The eyepieces of a pair of opera glasses slide on thin tubes of 17.45 mm outside diameter, and this part guides one of them while it also fastens a bridge plate to the barrel. Measure from the plate's eye-side face: the plate is 2.5 mm thick with a 20.1 mm hole and a flat 24.2 mm across round it, and directly in front of it the barrel has a 20 x 0.5 mm inside thread, 3 mm long. The tube travels 11 mm, its front end, chamfered over 0.4 mm, moving from 12.7 to 1.7 mm in front of the face, and a moving plate comes as near as 4.3 mm behind it. Sideways play counts, since 0.05 mm shifts the picture by 7 of the 15 minutes of arc allowed. It is visible, is tightened by hand and runs greased; 800 are needed a year.

Guiding needs length, and the space allows 4 mm behind the plate and 5 mm through it into the barrel. The bore is therefore 9 mm long, at 17.5 mm diameter for 0.05 mm of play. The tube fills all of it except in the last 3.3 mm of outward travel, where the guided length between the chamfers falls to about 5 mm.

The 20 mm threaded spigot takes five turns' length of the barrel's thread, and a 24 mm shoulder clamps the plate on its flat. The shoulder's 1 mm rim has 96 shallow flutes for the fingers. From there the outside tapers to 20 mm at the back, which clears the moving plate by 0.3 mm.

I turn it from free-cutting C360 brass, with bore, thread and shoulder in one chucking, because any error between them moves the eyepiece off its axis.

CAD program (CadQuery, mm):

```python
"""Guide collar."""

import cadquery as cq

CHAMFER = 0.3
FLUTE_D, FLUTE_DEPTH = 1, 0.15
MIDDLE_PLATE = 2.5
ENGAGE = 2.5
COLLAR_D, COLLAR_RIM, COLLAR_NOSE_D, COLLAR_H, COLLAR_FLUTES = 24, 1, 20, 4, 96
TUBE_D = 17.5
COLLAR_THREAD = 20
COLLAR_SPIGOT = MIDDLE_PLATE + ENGAGE


def flutes(d, count, low, high, start, depth=FLUTE_DEPTH):
    """What the cutter takes from a milled edge of diameter d, the first flute at the angle start."""
    return (
        cq.Workplane("XY", origin=(0, 0, low))
        .polarArray((d + FLUTE_D) / 2 - depth, start, 360, count)
        .circle(FLUTE_D / 2)
        .extrude(high - low)
    )


r, bore, thread = COLLAR_D / 2, TUBE_D / 2, COLLAR_THREAD / 2
piece = (
    cq.Workplane("XZ")
    .polyline([
        (bore, -COLLAR_SPIGOT),
        (thread - CHAMFER, -COLLAR_SPIGOT),
        (thread, -COLLAR_SPIGOT + CHAMFER),
        (thread, 0),
        (r, 0),
        (r, COLLAR_RIM),
        (r - 0.4, COLLAR_RIM + 0.2),
        (COLLAR_NOSE_D / 2, COLLAR_H),
        (bore + CHAMFER, COLLAR_H),
        (bore, COLLAR_H - CHAMFER),
    ])
    .close()
    .revolve(360, (0, 0, 0), (0, 1, 0))
    .faces(">Z")
    .edges(cq.selectors.RadiusNthSelector(-1))
    .fillet(0.5)
)

# neighbouring cutter circles overlap outside the rim, so every other flute is cut in turn
for start in (180 / COLLAR_FLUTES, 540 / COLLAR_FLUTES):
    piece = piece.cut(flutes(COLLAR_D, COLLAR_FLUTES // 2, 0, COLLAR_H, start))

result = piece
```
